A touch panel sits behind the 3 mm desk of a fogger's console, and mist with 7.5% peroxide in it must not get past. Design the seal between them.

Measured from the screen's centre: the panel's body is 142 × 90 mm, and its raised glass, 121 × 76, stands in a 122 × 77 opening in the desk. Four M3 screws pass from the front through the desk at (±66, ±40), into blind tapped holes in the body. They have a locking patch and are turned until 2 mm is left between body and desk; no spacer stops them there. The seal must not show in the opening or press on the glass, and the screws should not have to pull hard, as the desk is thin plastic. It's used at 15 to 30 °C and will be wiped often. 200 a year.

The gap is 2 mm and the screws should pull gently, so I use soft closed-cell EPDM foam, 3 mm thick. It is squeezed by a third. Only the foam stands against the screws, so each is turned just two turns past the point where the squeeze begins, which is 1 mm at M3's pitch of 0.5 mm. Pulled tight, they would crush the foam and bend the desk. Closed cells don't soak up liquid, and EPDM stands dilute peroxide.

The ring follows the panel's body outside, 142 × 90 mm, and the desk's opening inside, 122 × 77 mm. So it fills all the land there is, 10 mm at the sides and 6.5 mm above and below, and nothing shows from the front.

The screws pass through the ring's corners in 3.4 mm holes. Each has 4.3 mm of foam left toward the opening and 3.3 mm toward the outer edges, so the seal runs unbroken on both sides of the screws. It needs both: mist can also creep in under the screws' heads, and there only the outer 3.3 mm keep it out of the console.

It is laser cut from sheet. 200 a year don't need a punching die.

CAD program (CadQuery, mm):

```python
"""Screen gasket."""

import cadquery as cq

SCREEN_W = 121
SCREEN_H = 76
SCREEN_BODY = (142, 90, 14)
SCREEN_HOLES = (132, 80)
CLEAR_M3 = 3.4
GASKET_T = 3

window = (
    cq.Workplane("XY")
    .rect(SCREEN_W + 1, SCREEN_H + 1)
    .extrude(GASKET_T)
    .edges("|Z")
    .fillet(2.5)
)

gasket = (
    cq.Workplane("XY")
    .rect(*SCREEN_BODY[:2])
    .extrude(GASKET_T)
    .edges("|Z")
    .fillet(3)
    .cut(window)
    .faces(">Z")
    .workplane(origin=(0, 0, GASKET_T))
    .rect(*SCREEN_HOLES, forConstruction=True)
    .vertices()
    .hole(CLEAR_M3)
)

result = gasket
```
